An eyepiece with a 30 mm barrel to ISO 10937 plugs into this part at the end of a binocular arm. The image lies 11.5 mm above the arm's front face and must be 10 mm below the eyepiece's shoulder. The barrel needs 26.5 mm of depth; a 31 mm bore in the arm gives the last 5 mm.

To align the two eyes, a fitter shifts the part up to 0.3 mm in any direction and then fixes it. The face is solid only beyond 12.1 mm either side of the line to the hinge, whose axis is 40 mm away and whose turning cap has a 20 mm radius. The arm's own end cap has a 36.2 mm opening, leaves 22.2 mm of radius inside at the face, and is held to this part 9.5 mm up, opposite the hinge, so that it shifts along. Hands push with up to 25 N. 800 a year.

The image position fixes the height: 11.5 + 10 makes 21.5 mm from arm face to shoulder. I turn the sleeve from aluminium, with bore and shoulder in one chucking so that they are square, and anodise it black. The bore is 30.03 mm, inside the F8 limits, and the 36 mm body passes through the cap's opening.

A 44 mm flange, 2.5 mm thick, takes four M2 screws on a 20 mm radius, over the solid parts of the face. Their 2.6 mm holes give the 0.3 mm of shift. Just above the flange the body narrows to 35.4 mm; without that neck it would run into the screw heads when shifted fully.

Towards the hinge the full flange would reach 2 mm into the turning cap's path. I mill it flat at 18.05 mm, which leaves almost 2 mm. A cross hole tapped M2 on the far side holds the end cap.

CAD program (OpenSCAD, mm):

```openscad
// Sleeve. z = 0 lies 117.5 mm below the arm's front face; the hinge is toward -X.

$fn = 96;

FLANGE = 2.5;
ARM_FRONT = 117.5;
SHOULDER = 139;
CAP_SCREW_Z = 127;
SLEEVE_D = 36;
SLEEVE_FLANGE = 44;
EYEPIECE = 30.03;
CENTRING = 0.3;  // each sleeve slides so far under its screws
eps = 0.01;

function polar(r, angle) = [r * cos(angle), r * sin(angle)];

SLEEVE_SCREWS = [for (a = [65, 115, 245, 295]) polar(20, a)];
CAP_SCREW = [SLEEVE_D / 2 + 2.7, 0, CAP_SCREW_Z];

seat = ARM_FRONT + FLANGE;
neck = SLEEVE_D - 2 * CENTRING;  // the neck leaves the screw heads room when the sleeve is shifted

// A piece of revolution from [diameter, z] corners.
module turned(points) {
    rotate_extrude()
        polygon([for (p = points) [p[0] / 2, p[1]]]);
}

module sleeve() {
    turned([
        [EYEPIECE, ARM_FRONT], [SLEEVE_FLANGE, ARM_FRONT], [SLEEVE_FLANGE, seat], [neck, seat],
        [neck, seat + 2.5], [SLEEVE_D, seat + 2.5], [SLEEVE_D, SHOULDER - 0.6], [SLEEVE_D - 1.2, SHOULDER],
        [EYEPIECE + 0.8, SHOULDER], [EYEPIECE, SHOULDER - 0.4],
    ]);
}

// clears the hinge
module hinge() {
    translate([-SLEEVE_FLANGE, -SLEEVE_D, 0])
        cube([SLEEVE_FLANGE - SLEEVE_D / 2 - 0.05, 2 * SLEEVE_D, SHOULDER]);
}

module sleeve_screws() {
    for (p = SLEEVE_SCREWS)
        translate([p[0], p[1], ARM_FRONT - eps])
            cylinder(d = 2 + 2 * CENTRING, h = FLANGE + 2 * eps);
}

module cap_screw() {
    translate(CAP_SCREW)
        rotate([0, -90, 0])
            cylinder(d = 2, h = 6);
}

difference() {
    sleeve();
    hinge();
    sleeve_screws();
    cap_screw();
}
```
